The top and bottom of a busway housing end are open over a fire lining. Close each with one part that also shuts the gap at the end face.

Origin: end face x = 0, centre line y = 0, mid-height z = 0; the section is cut at x = 240. Side channels lap over this part with their lips' inner faces at z = 93, from |y| = 105 outward; their inside bends begin at |y| = 130. The lining's surface is at z = 90. At the end, a steel wall stands with its back at x = 0 and stops near z = 66. Behind it the lining begins at x = 4, and cast blocks, slid in from the sides before this part goes on, close the corners from |y| = 106.5. A rim on each block, at z = 86.5 to 90 and x = 0 to 12, reaches in to |y| = 98.

Closed-end rivets of 4.8 mm fix it through the lips at x = 94 and 150, y = ±117. All outer steel gets about 0.1 mm of paint. Someone may put 900 N on top. Need: 4,800 a year.

One 2 mm steel sheet with a single fold covers both openings. The top lies from z = 91 to 93, directly under the channel lips and 1 mm above the lining. The sheet alone would bend several millimetres under 900 N, but after 1 mm it rests on the lining, so thicker steel is not needed.

At the end face the sheet turns down to z = 45 and overlaps the flat back of the end wall by about 17 mm. At the top this lip is 194 mm wide, which leaves 1 mm to the rim of each cast block, and its 2 mm fits in the 4 mm in front of the lining.

From z = 85.5 down, 1 mm below the rims, the lip widens to 211 mm and ends 1 mm short of each block. At 194 mm it would stop 9.5 mm short, and a slot 9.5 mm wide and about 20 mm high would stay open at each side above the end wall.

The blocks can't go in before the lid, as the brief has it, because their rims would stop the wider lip on its way down. Their designer is asked to have them slid in after the lid. Their shape can stay: the rims pass between the lid's top and the wider part of the lip, with 1 mm to spare above and below.

From x = 5, just behind the fold, the lid widens to 256 mm. It then reaches well under the lips and stays 2 mm clear of the channels' bends.

The rivet holes are cut at 5.2 mm and measure 5 mm once painted. The part is laser cut, folded once and powder coated.

The model, in build123d:

```python
"""Lid."""

from build123d import *

CASE_H = 191
STUB = 240  # each section runs on to its next joint and is cut off here
PLATE, SHEET = 2.5, 2  # inside bend radius one thickness
FLANGE_BOLT_X = 94
LID_RIVET_X, LID_RIVET_Y, LID_HOLE = 150, 117, 5.2  # the hole is 5 once coated
LID_Y = 128
LID_LIP_Z = 45
LIP_WIDE_Y, LIP_WIDE_Z = 105.5, 85.5  # 1 clear of the cast blocks and of their rims
LID_SHOULDER = 5
THROAT_Y = 97
LID_Z = CASE_H / 2 - PLATE
PLY_LINE = 0.3


def pair(u, v):
    return [(u, -v), (u, v)]


def bent(plane, points, thick, wide, radius=None, edge=0, plies=0):
    """A strip bent along its middle line; plies show as lines along its edges."""
    with BuildPart() as strip:
        with BuildLine(plane) as path:
            FilletPolyline(points, radius=radius or 1.5 * thick)
        start, second = (plane.from_local_coords(p) for p in points[:2])
        with BuildSketch(Plane(start, x_dir=plane.z_dir, z_dir=second - start)) as section:
            Rectangle(wide, thick)
            if edge:
                fillet(section.vertices(), edge)
            if plies:
                with GridLocations(wide, thick / plies, 2, plies - 1):
                    RegularPolygon(PLY_LINE, 4, mode=Mode.SUBTRACT)
        sweep(path=path.wire())
    return strip.part


top = LID_Z - SHEET / 2
with BuildPart() as lid:
    add(bent(Plane.XZ, [(STUB, top), (SHEET / 2, top), (SHEET / 2, LID_LIP_Z)], SHEET, 2 * THROAT_Y))
    with Locations(((LID_SHOULDER + STUB) / 2, 0, top)):
        Box(STUB - LID_SHOULDER, 2 * LID_Y, SHEET)
    with Locations((SHEET / 2, 0, (LID_LIP_Z + LIP_WIDE_Z) / 2)):
        Box(SHEET, 2 * LIP_WIDE_Y, LIP_WIDE_Z - LID_LIP_Z)  # the blocks slide in after the lid, with their rims above this
    with Locations(pair(FLANGE_BOLT_X, LID_RIVET_Y) + pair(LID_RIVET_X, LID_RIVET_Y)):
        Hole(LID_HOLE / 2)

result = lid.part
```
